- A microswitch feels whether a hoist belt is taut. This part holds it under the hoist's top plate.
- Datum: the plate's underside z = 0; x = 0 is the switch's mid-plane; y from the hoist's axis.
- Plate: M4 threads at x = 19, y = 63 and 79.
- Switch: 10 mm thick, fixed by two M3 screws at y = 82.5, z = −75.5 and y = 60.5, z = −85.5. Its operating point varies, so its angle must be adjustable by about 2.5 degrees either way.
- Directly below, a belt roller reaches up to z = −93.
- The lever presses with a few newtons.
- The switch's lead, 3.4 mm thick, needs a hold on its way up.
- 300 a year, for a cleanroom.

The load is only a few newtons, so a single bend in 1.9 mm sheet is enough. I cut it by laser from 5052, which folds well.

The flange lies under the plate and takes the two M4 screws. The web hangs down at x = 5, flat against the switch's side. It is 34 mm wide and ends at z = −91.5, which is 6 mm below the lower switch screw and 1.5 mm above the roller.

For adjustment the switch swings about its upper screw, which has a plain 3.4 mm hole. The lower one sits in a short slot across the line between them, with 1.2 mm of travel either way. At 24.2 mm from the pivot that gives 2.8 degrees each way. Two 4 mm holes, 10 mm apart higher up the web, take a cable tie for the lead.

CAD program (CadQuery, mm):

```python
"""Switch bracket. Hangs under the hoist plate, at z = 0, and carries the far belt's slack switch."""

import cadquery as cq
from math import atan2, degrees


def heading(start, end):
    return degrees(atan2(end[1] - start[1], end[0] - start[0]))


THIN_T = 1.9
CLEAR = {3: 3.4, 4: 4.5, 5: 5.5, 6: 6.6}
TIE_HOLE = 4
TIE_SPAN = 10
HOIST_PLATE_Z = 566
BRACKET_TIE = (65, 530)
SLACK_W = 10
SLACK_HOLES = [(-11, 3), (11, 13)]
SLACK_SET = 1.2
FAR_SLACK = (71.5, 493.5)
FAR_SLACK_HOLES = [(FAR_SLACK[0] - u, FAR_SLACK[1] - v) for u, v in SLACK_HOLES]
SLACK_BRACKET_HOLES = [(19, 63), (19, 79)]

face, low = SLACK_W / 2, FAR_SLACK[1] - 19 - HOIST_PLATE_Z
pivot, hole = [(u, v - HOIST_PLATE_Z) for u, v in FAR_SLACK_HOLES]

# The bent sheet
bracket = (
    cq.Workplane("XZ", origin=(0, 54, 0))
    .polyline([
        (27, 0),
        (face, 0),
        (face, low),
        (face + THIN_T, low),
        (face + THIN_T, -THIN_T),
        (27, -THIN_T),
    ])
    .close()
    .extrude(-(88 - 54))
)
bracket = bracket.edges("|Y").edges(cq.NearestToPointSelector((face, 71, 0))).fillet(2 * THIN_T)
bracket = bracket.edges("|Y").edges(
    cq.NearestToPointSelector((face + THIN_T, 71, -THIN_T))
).fillet(THIN_T)

# Screws to the hoist plate
bracket = (
    bracket.copyWorkplane(cq.Workplane("XY"))
    .pushPoints(SLACK_BRACKET_HOLES)
    .circle(CLEAR[4] / 2)
    .cutBlind(-THIN_T)
)

# The switch's pivot hole and setting slot
bracket = (
    bracket.copyWorkplane(cq.Workplane("YZ", origin=(face, 0, 0)))
    .pushPoints([pivot])
    .circle(CLEAR[3] / 2)
    .cutBlind(THIN_T)
)
bracket = (
    bracket.copyWorkplane(cq.Workplane("YZ", origin=(face, 0, 0)))
    .pushPoints([hole])
    .slot2D(2 * SLACK_SET + CLEAR[3], CLEAR[3], heading(pivot, hole) + 90)
    .cutBlind(THIN_T)
)

# A pair of holes for a cable tie
bracket = (
    bracket.copyWorkplane(
        cq.Workplane("YZ", origin=(face, BRACKET_TIE[0], BRACKET_TIE[1] - HOIST_PLATE_Z))
    )
    .polarArray(TIE_SPAN / 2, 40, 360, 2)
    .circle(TIE_HOLE / 2)
    .cutBlind(THIN_T)
)

result = bracket
```
